Inside a tilting camera head, a side plate on the left and on the right carries one tilt bearing each. A bridge between them carries the cameras. One design should serve both sides: 40 a year.

Datum: tilt axis; x points back, y up. Inner faces are 58 mm from the middle.

- Bearing hub: 39 mm boss, four M3 screws on a 51 mm circle, at 45° to x.
- Worm gear (left): bracket with four M4 screws in an upright row 42 mm behind the axis, at y -16, -6, 4 and 14; encoder with two M3, 16 mm apart, side by side 26 mm below the axis. Hub, gear and encoder screws are then turned together by 6° about the axis, the back going down.
- Bridge: end face centred at x -40; M3 threads at -43.5 and -36.5, 3 mm dowels at -49.5 and -30.5.
- Circuit board (right): three M3 at (29, ±27) and (50, 0).

Stay within 60 mm of the axis. Both bearings must line up. Tilt torque reaches 1.8 N m.

Alignment is the main demand. I bore the hub's seat and ream the dowel holes in one holding, so their distance does not depend on the laser. The seat is 39.04 mm for the 39 mm boss, and the dowel holes are 3.01 mm. That much dowel play over 19 mm of pitch moves the seat, 40 mm away, by less than 0.03 mm.

The laser first cuts the outline from 4 mm aluminium 6061-T6, which takes M3 and M4 threads. The outline tapers toward both ends and stays within 57 mm of the axis.

Every plate has all the holes: ten threads for hub, gear and encoder, three for the board, and two 3.4 mm holes for the bridge's screws. All of them go straight through, so the same plate, shifted across without turning, fits the other side with its other face inward.

The dowels carry the torque: 1.8 N m / 19 mm = 95 N each, or 8 MPa on the plate.

The model, in OpenSCAD:

```openscad
// Head cheek. The hub's seat is bored and the dowels' holes are reamed in one holding, which puts both tilt bearings in line.

$fn = 96;

CLEAR_3 = 3.4;
MODULE = 1;
WHEEL_TEETH = 40;
WORM_PITCH_D = 14;
WORM_LEAD = 3.15;
LEAD_ANGLE = atan(WORM_LEAD / (PI * WORM_PITCH_D));
GEAR_PITCH_D = MODULE * WHEEL_TEETH / cos(LEAD_ANGLE);
WORM_X = (GEAR_PITCH_D + WORM_PITCH_D) / 2;
CRADLE_SCREWS = [15, [-16, -6, 4, 14]];
STAGE_T = 4;
BOSS_D = 39;
BOSS_PCD = 51;
READER_Y = -25.5;
READER_SCREWS = 16;
HEAD_BOARD_HOLES = [[29, -27], [29, 27], [50, 0]];
TILT_STAGE_TURN = -6;
BRIDGE_X = -40;
BRIDGE_W = 28;
BRIDGE_END_XS = [-43.5, -36.5];
DOWEL_XS = [-49.5, -30.5];
DOWEL_FITS = [2.99, 3.01];
HUB_PLAY = 0.04;
SIDES = [-1, 1];

function polar(radius, angle) = radius * [cos(angle), sin(angle)];

function on_circle(d, count, start = 45) =
    [for (k = [0 : count - 1]) polar(d / 2, start + 360 * k / count)];

// Points, followed by their mirror images across y = 0.
function both_sides(half) =
    concat(half, [for (i = [len(half) - 1 : -1 : 0]) [half[i][0], -half[i][1], half[i][2]]]);

function xy(p) = [p[0], p[1]];
function unit(v) = v / norm(v);

// Centre of the arc that rounds corner p between its neighbours a and b.
function arc_centre(a, p, b, radius) =
    let (u = unit(a - p), v = unit(b - p))
    p + radius * (u + v) / abs(cross(u, v));

BRIDGE_FRONT = BRIDGE_X - BRIDGE_W / 2;
CRADLE_HOLES = [for (y = CRADLE_SCREWS[1]) [CRADLE_SCREWS[0], y]];
READER_HOLES = [for (s = SIDES) [s * READER_SCREWS / 2, READER_Y - 0.5]];
STAGE_TAPS = [
    [on_circle(BOSS_PCD, 4), 3],
    [READER_HOLES, 3],
    [[for (p = CRADLE_HOLES) [WORM_X + p[0], p[1]]], 4]
];

// A convex face inside the points; the third number rounds that corner.
module outline(points) {
    n = len(points);
    hull()
        for (i = [0 : n - 1])
            translate(arc_centre(xy(points[(i + n - 1) % n]), xy(points[i]),
                                 xy(points[(i + 1) % n]), points[i][2]))
                circle(points[i][2]);
}

module holes(spots, d) {
    for (spot = spots)
        translate(spot)
            circle(d = d);
}

// What a plate needs to carry a stage: the seat of its housing and ten tapped holes.
module stage_holes(turn, play) {
    circle(d = BOSS_D + play, $fn = 192);
    rotate(turn)
        for (taps = STAGE_TAPS)
            holes(taps[0], taps[1]);
}

linear_extrude(STAGE_T)
    difference() {
        outline(both_sides([[55, 12, 6], [44, 27, 10], [26, 34, 10], [-20, 34, 10], [BRIDGE_FRONT, 9, 4]]));
        stage_holes(TILT_STAGE_TURN, HUB_PLAY);
        holes([for (x = BRIDGE_END_XS) [x, 0]], CLEAR_3);
        holes([for (x = DOWEL_XS) [x, 0]], DOWEL_FITS[1]);
        holes(HEAD_BOARD_HOLES, 3);
    }
```
